- One sheet of a servo motor's stator core, which carries the flux of twelve coils, 30° apart.
- Inside turns a rotor of 38 mm with eight poles, at up to 5,000 rpm (333 Hz in the iron). The magnets send 9 µWb through each tooth per millimetre of stack.
- Outside is an aluminium housing bored to 78 mm. It must grip the core up to about 120 °C. A 3 mm pin stands in from its bore to radius 37.6, in line with one tooth, and takes the torque when hotter.
- The winding needle needs a lane of 1.8 mm into every slot.
- Each slot gets a plastic liner 0.25 mm thick, its corners bent to 0.3 mm inside. Resin is poured round the coils once the core is in the housing.
- End caps plug into the core with 1.8 mm pegs at radius 35.5, on each tooth's centre line.
- Peak torque 7.91 N m.
- 102 per motor, 510,000 a year.

At 333 Hz thick sheet would waste power as heat, so I use 0.5 mm M400-50A. Half a million sheets a year belong on a progressive die. It punches bore and rim at separate stations, with the strip held on the same pilots, which keeps the 39 mm bore true to the housing and leaves 0.5 mm round the rotor.

A tooth 6 mm wide runs at 9 / 6 = 1.5 T. Neighbouring teeth peak 120° apart, so the yoke carries up to 0.58 of a tooth's flux. It is about 3.9 mm thick behind the middle of each slot and runs at 0.58 × 9 / 3.9 = 1.3 T. The slot mouths are 2.2 mm, which gives the needle 0.2 mm a side.

The rim is 78.09 mm. Aluminium outgrows steel by about 0.09 mm on this diameter over 100 K, so the grip lasts to about 120 °C. The pin's notch is 3.2 mm wide and lies behind a tooth, where the yoke is thickest. Twelve 2 mm holes take the pegs.

CAD program (FreeCAD, mm):

```python
"""Stator lamination. Twelve teeth in one ring; the sheets are bonded into a stack by their own varnish."""

import math
import FreeCAD as App
import Part
from FreeCAD import Vector

STATOR_SEAT_D = 78
SHEET_T = 0.5
TEETH = 12
STATOR_D, STATOR_BORE = STATOR_SEAT_D + 0.09, 39  # shrunk in; the fit eases as the housing nears 125 C, and the key pin and the resin then hold it
KEY_PIN_R = 37.6
KEY_NOTCH_W, KEY_NOTCH_R = 3.2, KEY_PIN_R - 0.3
TOOTH_W, TOOTH_NECK, YOKE_IN, TIP_T, SLOT_MOUTH = 6, 21.2, 34, 1, 2.2
PEG_R = 35.5
PEG_HOLE = 2
LINER_T = 0.25
LINER_BEND = 0.3

ORIGIN, UP = Vector(0, 0, 0), Vector(0, 0, 1)


def polar(radius, degrees):
    return radius * math.cos(math.radians(degrees)), radius * math.sin(math.radians(degrees))


def turned(point, degrees):
    u, v = polar(1, degrees)
    return (point[0] * u - point[1] * v, point[0] * v + point[1] * u, *point[2:])


def both_sides(corners):
    """Corners on the side of +x, followed by their mirror images."""
    return [*corners, *((-u, *rest) for u, *rest in reversed(corners))]


def outline(corners):
    """A flat face through corners (u, v) or (u, v, radius)."""
    points = [Vector(corner[0], corner[1], 0) for corner in corners]
    edges, ends = [], []
    for i, (u, v, *radius) in enumerate(corners):
        point = points[i]
        if not radius:
            ends.append((point, point))
            continue
        r = radius[0]
        back = (points[i - 1] - point).normalize()
        ahead = (points[(i + 1) % len(points)] - point).normalize()
        half = back.getAngle(ahead) / 2
        setback = r / math.tan(half)
        start, end = point + back * setback, point + ahead * setback
        middle = point + (back + ahead).normalize() * (r / math.sin(half) - r)
        edges.append(Part.Arc(start, middle, end).toShape())
        ends.append((start, end))
    for i in range(len(ends)):
        edges.append(Part.LineSegment(ends[i - 1][1], ends[i][0]).toShape())
    return Part.Face(Part.Wire(Part.sortEdges(edges)[0]))


HALF_PITCH = 180 / TEETH


def slot_side(inset, start):
    """One side of a slot that lies along x, from the tooth's neck to the middle of the yoke."""
    flank, yoke = TOOTH_W / 2 + inset, YOKE_IN - inset
    radius = LINER_BEND + LINER_T - inset
    return [turned((start, flank), -HALF_PITCH), turned((yoke, flank, radius), -HALF_PITCH), (yoke / math.cos(math.radians(HALF_PITCH)), 0, radius)]


def whole_slot(side):
    return [*side, *((u, -v, *r) for u, v, *r in reversed(side[:-1]))]


SLOT_WALL = slot_side(0, TOOTH_NECK)
SLOT = whole_slot([(STATOR_BORE / 2 - 1, -SLOT_MOUTH / 2), (STATOR_BORE / 2 + TIP_T, -SLOT_MOUTH / 2, 0.3), (*SLOT_WALL[0], 0.3), *SLOT_WALL[1:]])
KEY_NOTCH = both_sides([(KEY_NOTCH_W / 2, -STATOR_D / 2 - 0.2), (KEY_NOTCH_W / 2, -KEY_NOTCH_R, 0.3)])

# the seams of the two cylinders lie in the key notch and in a slot
disc = Part.makeCylinder(STATOR_D / 2, SHEET_T).rotated(ORIGIN, UP, -90)
bore = Part.makeCylinder(STATOR_BORE / 2, SHEET_T).rotated(ORIGIN, UP, HALF_PITCH)
sheet = disc.cut(bore)

slot = outline(SLOT).extrude(Vector(0, 0, SHEET_T))
cuts = [outline(KEY_NOTCH).extrude(Vector(0, 0, SHEET_T))]
for i in range(TEETH):
    angle = i * 360 / TEETH
    cuts.append(slot.rotated(ORIGIN, UP, HALF_PITCH + angle))
    cuts.append(Part.makeCylinder(PEG_HOLE / 2, SHEET_T, Vector(*polar(PEG_R, angle), 0)))

result = sheet.cut(cuts)
Part.show(result)
```
